- Rear half of a model airboat's motor frame; it closes four motors in and carries the electronics. Quantity: one.
- Datum: the frame's centre on the seam; distances are behind it.
- Front half: pegs 2 mm thick and 1.8 mm long, 24.5 mm to each side. Pilot holes for 1.4 × 5 mm screws at (±20, 0), (9, -6) and (±22, ±22) mm, port and up positive.
- Motors: cans 7.0 mm across on a 60 mm square, ending 8.4 mm behind. Two 0.8 mm leads and two fine LED wires leave each towards the centre. An LED's two legs stand 5.9 mm outward of each motor's axis, 3 mm across both, and end 2.4 mm behind.
- Control board: 26 mm wide, 0.8 mm thick, crosswise, its front edge 1.3 mm behind and 2.8 mm up, rising 11° aft.
- Battery socket: 4.2 × 6.4 × 7 mm, mouth to starboard, 21.2 mm out and 6.8 mm down; plugged by hand, with a nose 2.6 mm thick.
- A soft wire hooks onto a 3 mm bar, 10.5 mm down and 5.3 mm behind.
- Propellers are pressed on before socket and board go in, with the frame standing on four feet, 6 mm across and 1.5 mm high, glued to this half behind the motors.
- Outdoor spray.

The motors stick out behind the seam, so each gets a tapering cone 10.8 mm long. Its bore is 7.3 mm, a free fit, down to a ledge 8.6 mm deep. That leaves the can 0.2 mm of play and backs it when a propeller is pressed on. A slot on the inner side lets the leads out, and two side windows open each cone.

It is sintered in PA12. All its holes are clearance holes, so they stay as printed. One peg enters a round 2.3 mm hole and the other a slot, which forgives error in their spacing.

Behind the body stand two hoops joined by two 3 mm rails. The board's front edge sits in a 1.3 mm slot, with the hoops 0.4 mm from its sides. The starboard hoop carries a cradle for the socket, open aft for gluing, whose end walls take the plug's push and pull. The lower rail holds the wire.

The model, in FreeCAD:

```python
"""Rear shell. From the frame's centre on the seam, x is to port, y up and z ahead, so what lies behind has negative z.

BOARD and SOCKET are placed in the boat's axes (x aft, y to starboard, z up from the table); DRIVE is the frame's place in them.
"""

import math
import FreeCAD as App
import Part
from FreeCAD import Vector

POWDER_GAP = 0.25
LEAD_IN_CHAMFER = 0.3
THRUST_HEIGHT = 125
SHAFT_SPACING = 60
FRAME_FULLNESS = 2.4
WIDEST = 0.5  # the widest line of body and arms lies this far ahead of the seam
BODY_ROWS = [  # station, width, height of the canopy, depth of the belly
    (-28, 2, 1.6, 1), (-27, 6.5, 3, 1.8), (-22, 14, 5.4, 2.3), (-13, 23, 7.6, 2.5), (-3, 27, 8.6, 2.5),
    (8, 27, 8.6, 2.5), (16, 22, 7.4, 2.5), (23, 14.5, 5.4, 2.3), (27, 7, 3, 1.8), (28, 2, 1.6, 1)]
ARM_ROWS = [(9, 9, 6.2, 2), (18, 6.6, 6.6, 2), (27, 5.4, 6.2, 1.8), (33, 5.6, 5.4, 1.8), (38, 6.4, 3.8, 1.8)]
RING_OUTLINE = (8.6, 9.5, 5.1)
SEAM_EDGE = 0.3
CONE_ROWS = [(0, [reach - SEAM_EDGE for reach in RING_OUTLINE]), (-SEAM_EDGE, RING_OUTLINE), (-3.5, (7.5, 6.9, 4.9)), (-10.8, (4.4, 4.4, 4.3))]
CONE_END = CONE_ROWS[-1][0]
TIP_AT = 9
TIP_D = 3.2
TIP_REAR = 2.4
TIP_GAP = 0.2
CONE_BORE = 7.3
MOTOR_END_PLAY = 0.2
PEG_LENGTH = 1.8
PEG_X = 24.5
PEG_HOLE_D = 2.3
PEG_SLOT = 2.9
WINDOW_WIDTH, WINDOW_FROM, WINDOW_TO, WINDOW_R = 3.6, -1.5, -7, 0.6
LEAD_SLOT, LEAD_SLOT_AT, LEAD_SLOT_FROM, LEAD_ROOM_D, LEAD_ROOM_END = 2.8, -2.2, -2.2, 5.6, -10
LED_GROOVE = (4.4, 1.4, 9.3)
LED_LEG_ROOM = (6.4, 3.6, 3)
BOARD_GROOVE = 3
CAGE_X, CAGE_Y, CAGE_DEPTH, CAGE_STRAP, CAGE_THICK, RAIL_D = 15, 10.5, 7, 3.2, 2, 3
RAIL_Z, CAGE_POST, CAGE_CORNERS = -5.3, 3.4, (1.2, 0.8)
ARM_SCREW_AT = 22
SCREW_PLACES = [(20, 0), (-20, 0), (9, -6), *[(a * ARM_SCREW_AT, b * ARM_SCREW_AT) for a in (1, -1) for b in (1, -1)]]  # a driver passes board and cage to each
SCREW_HEAD = 1.1
SCREW_CLEAR = 1.8
SCREW_SEAT = -1.1
SCREW_SINK_D = 3.3
MOTOR_D, MOTOR_LENGTH, MOTOR_FRONT = 7, 20, 11.6
MOTOR_BACK = MOTOR_LENGTH - MOTOR_FRONT  # behind the seam
ROTORS = [("upper port", 1, 1, 1, 0), ("lower port", 1, -1, -1, 15), ("lower starboard", -1, -1, 1, 15), ("upper starboard", -1, 1, -1, 43)]
BOARD_THICK = 0.8
BOARD_TILT = 11
BOARD_FRONT = (1.3, 0, 2.8)
SOCKET_SIZE, SOCKET_EDGE = (4.2, 6.4, 7), 0.4
SOCKET_AT = (21.2, -6.8)  # its mouth looks to starboard, where two fingers reach the plug between the pods
PLUG_NOSE = (2.6, 4.8)
CRADLE_WALL, CRADLE_FLOOR, CRADLE_DEPTH, CRADLE_GAP = 1, 1, 5, 0.15  # the socket's seat on the rear shell

X, Y, Z = Vector(1, 0, 0), Vector(0, 1, 0), Vector(0, 0, 1)


def sin(degrees):
    return math.sin(math.radians(degrees))


def cos(degrees):
    return math.cos(math.radians(degrees))


DRIVE = App.Placement(Vector(0, 0, THRUST_HEIGHT), App.Rotation(-Y, Z, -X, "ZXY"))
PODS = [App.Placement(Vector(side * SHAFT_SPACING / 2, level * SHAFT_SPACING / 2, 0), App.Rotation(Z, math.degrees(math.atan2(level, side))))
        for _, side, level, _, _ in ROTORS]
BOARD = App.Placement(Vector(0, 0, THRUST_HEIGHT) + Vector(*BOARD_FRONT), App.Rotation(Y, -BOARD_TILT))
SOCKET = App.Placement(Vector(CAGE_DEPTH + SOCKET_SIZE[1] / 2, SOCKET_AT[0], THRUST_HEIGHT + SOCKET_AT[1]), App.Rotation(-Z, X, -Y, "ZXY"))


def evenly(rows, count):
    """Rows at even steps, on curves that pass through the given rows and never overshoot them."""
    steps = [math.dist(a, b) for a, b in zip(rows, rows[1:])]
    rates = [[(v - u) / h for u, v in zip(a, b)] for a, b, h in zip(rows, rows[1:], steps)]
    slopes = [rates[0], *([2 * p * q / (p + q) if p * q > 0 else 0 for p, q in zip(a, b)] for a, b in zip(rates, rates[1:])), rates[-1]]
    out = []
    for i in range(count):
        s, k = i * sum(steps) / (count - 1), 0
        while k < len(steps) - 1 and s > steps[k]:
            s, k = s - steps[k], k + 1
        t, h = s / steps[k], steps[k]
        out.append([(1 + 2 * t) * (1 - t) ** 2 * a + t * (1 - t) ** 2 * h * p + t * t * (3 - 2 * t) * b + t * t * (t - 1) * h * q
                    for a, b, p, q in zip(rows[k], rows[k + 1], slopes[k], slopes[k + 1])])
    return out


def oval(centre, across, up, half_width, above, below, fullness=2, count=16):
    """A smooth section that reaches above and below its centre by different amounts. Its ends meet at the top."""
    points = []
    for k in range(count):
        c, s = cos(360 * k / count + 90), sin(360 * k / count + 90)
        r = (abs(c) ** fullness + abs(s) ** fullness) ** (-1 / fullness)
        points.append(centre + across * (half_width * r * c) + up * ((above if s > 0 else below) * r * s))
    curve = Part.BSplineCurve()
    curve.interpolate(Points=points, PeriodicFlag=True, Parameters=[float(k) for k in range(count + 1)])
    return Part.Wire([curve.toShape()])


def rounded(box, axis, radius):
    """The box with its four edges along the axis rounded."""
    return box.makeFillet(radius, [e for e in box.Edges if abs(e.tangentAt(e.FirstParameter).dot(axis)) > 0.5])


def frame_loft(rows, count):
    sections = [oval(Vector(x, 0, WIDEST), Y, Z, w / 2, front - WIDEST, rear + WIDEST, FRAME_FULLNESS)
                for x, w, front, rear in evenly(rows, count)]
    return Part.makeLoft(sections, True, False, False, 8)


def frame_skin():
    body, arm = frame_loft(BODY_ROWS, 20), frame_loft(ARM_ROWS, 8)
    return body.multiFuse([arm.rotated(Vector(0, 0, 0), Z, angle) for angle in (45, 135, 225, 315)])


def pod_outline(z, reach):
    outward, inward, half_width = reach
    return oval(Vector(0, 0, z), Y, -X, half_width, inward, outward)


def motor_cone():
    cone = Part.makeLoft([pod_outline(z, reach) for z, reach in CONE_ROWS], True, True)
    return cone.fuse(Part.makeCylinder(TIP_D / 2, TIP_REAR - TIP_GAP, Vector(TIP_AT, 0, -TIP_REAR)))


def cone_room():
    """What is hollow in a cone: the motor's room down to its ledge, the side windows and the ways for the leads."""
    bore = CONE_BORE / 2
    depth = MOTOR_BACK + MOTOR_END_PLAY
    room = Part.makeCylinder(bore, depth, Vector(0, 0, -depth))
    window = Part.makeBox(WINDOW_WIDTH, 2 * MOTOR_D, WINDOW_FROM - WINDOW_TO, Vector(-WINDOW_WIDTH / 2, -MOTOR_D, WINDOW_TO))
    return room.multiFuse([
        Part.makeCone(bore, bore + LEAD_IN_CHAMFER, LEAD_IN_CHAMFER, Vector(0, 0, -LEAD_IN_CHAMFER)),
        Part.makeCylinder(LEAD_ROOM_D / 2, -LEAD_ROOM_END, Vector(0, 0, LEAD_ROOM_END)),
        rounded(window, Y, WINDOW_R),
        Part.makeBox(RING_OUTLINE[1], LEAD_SLOT, -CONE_END,
                     Vector(LEAD_SLOT_AT - RING_OUTLINE[1], -LEAD_SLOT / 2, LEAD_SLOT_FROM + CONE_END)),
        Part.makeBox(*LED_GROOVE, Vector(0, -LED_GROOVE[1] / 2, -LED_GROOVE[2])),
        Part.makeBox(*LED_LEG_ROOM, Vector(0, -LED_LEG_ROOM[1] / 2, -LED_LEG_ROOM[2])),
    ])


def socket_cradle():
    """A trough on the cage's starboard hoop, open aft, in the socket's axes: its end walls take the plug's push and pull."""
    thick, wide, long = (size + 2 * CRADLE_GAP for size in SOCKET_SIZE)
    floor, middle = -SOCKET_SIZE[1] / 2, SOCKET_SIZE[2] / 2
    cradle = Part.makeBox(thick + 2 * CRADLE_WALL, CRADLE_FLOOR + CRADLE_DEPTH, long + 2 * CRADLE_WALL,
                          Vector(-thick / 2 - CRADLE_WALL, floor - CRADLE_FLOOR, middle - long / 2 - CRADLE_WALL))
    cradle = rounded(cradle, Y, SOCKET_EDGE)
    nose = PLUG_NOSE[0] + 2 * POWDER_GAP
    cradle = cradle.cut(Part.makeBox(thick, wide, long, Vector(-thick / 2, floor, middle - long / 2)))
    return cradle.cut(Part.makeBox(nose, wide, 2 * long, Vector(-nose / 2, floor, middle - long)))


def cage_hoop():
    """A hoop across x = 0, open at the seam."""
    def block(width, height, radius):
        return rounded(Part.makeBox(CAGE_STRAP, width, height, Vector(-CAGE_STRAP / 2, -width / 2, -height / 2)), X, radius)

    hoop = block(2 * CAGE_Y + CAGE_POST, 2 * CAGE_DEPTH, CAGE_CORNERS[0])
    hoop = hoop.cut(block(2 * CAGE_Y - CAGE_POST, 2 * (CAGE_DEPTH - CAGE_THICK), CAGE_CORNERS[1]))
    return hoop.common(Part.makeBox(2 * CAGE_STRAP, 4 * CAGE_Y, CAGE_DEPTH, Vector(-CAGE_STRAP, -2 * CAGE_Y, -CAGE_DEPTH)))


def peg_slot():
    r, half = PEG_HOLE_D / 2, (PEG_SLOT - PEG_HOLE_D) / 2
    a, b, c, d = Vector(-half, -r, 0), Vector(half, -r, 0), Vector(half, r, 0), Vector(-half, r, 0)
    outline = [Part.LineSegment(a, b), Part.Arc(b, Vector(half + r, 0, 0), c),
               Part.LineSegment(c, d), Part.Arc(d, Vector(-half - r, 0, 0), a)]
    slot = Part.Face(Part.Wire([side.toShape() for side in outline])).extrude(Vector(0, 0, -2 * PEG_LENGTH))
    return slot.translated(Vector(-PEG_X, 0, 0))


skin, cone, room, cradle, hoop = frame_skin(), motor_cone(), cone_room(), socket_cradle(), cage_hoop()

# the half behind the seam, with the motors' cones
shell = skin.common(Part.makeBox(100, 100, 20, Vector(-50, -50, -20)))
shell = shell.multiFuse([cone.transformed(pod.toMatrix()) for pod in PODS])
shell = shell.cut([room.transformed(pod.toMatrix()) for pod in PODS])

groove = Part.makeBox(BOARD_GROOVE, 2 * CAGE_X, BOARD_THICK + 2 * POWDER_GAP, Vector(0, -CAGE_X, -POWDER_GAP))
shell = shell.cut(groove.transformed((DRIVE.inverse() * BOARD).toMatrix()))

# cage and cradle
shell = shell.multiFuse([hoop.translated(Vector(x, 0, 0)) for x in (CAGE_X, -CAGE_X)])
shell = shell.multiFuse([Part.makeCylinder(RAIL_D / 2, 2 * CAGE_X, Vector(-CAGE_X, y, RAIL_Z), X) for y in (CAGE_Y, -CAGE_Y)])
shell = shell.fuse(cradle.transformed((DRIVE.inverse() * SOCKET).toMatrix()))

# screws and pegs
shell = shell.cut([Part.makeCylinder(SCREW_CLEAR / 2, -SCREW_SEAT, Vector(x, y, SCREW_SEAT)) for x, y in SCREW_PLACES])
shell = shell.cut([Part.makeCylinder(SCREW_SINK_D / 2, 2 * SCREW_HEAD, Vector(x, y, SCREW_SEAT - 2 * SCREW_HEAD)) for x, y in SCREW_PLACES])
shell = shell.cut([Part.makeCylinder(PEG_HOLE_D / 2, 2 * PEG_LENGTH, Vector(PEG_X, 0, -2 * PEG_LENGTH)), peg_slot()])

result = shell.removeSplitter()
Part.show(result)
```
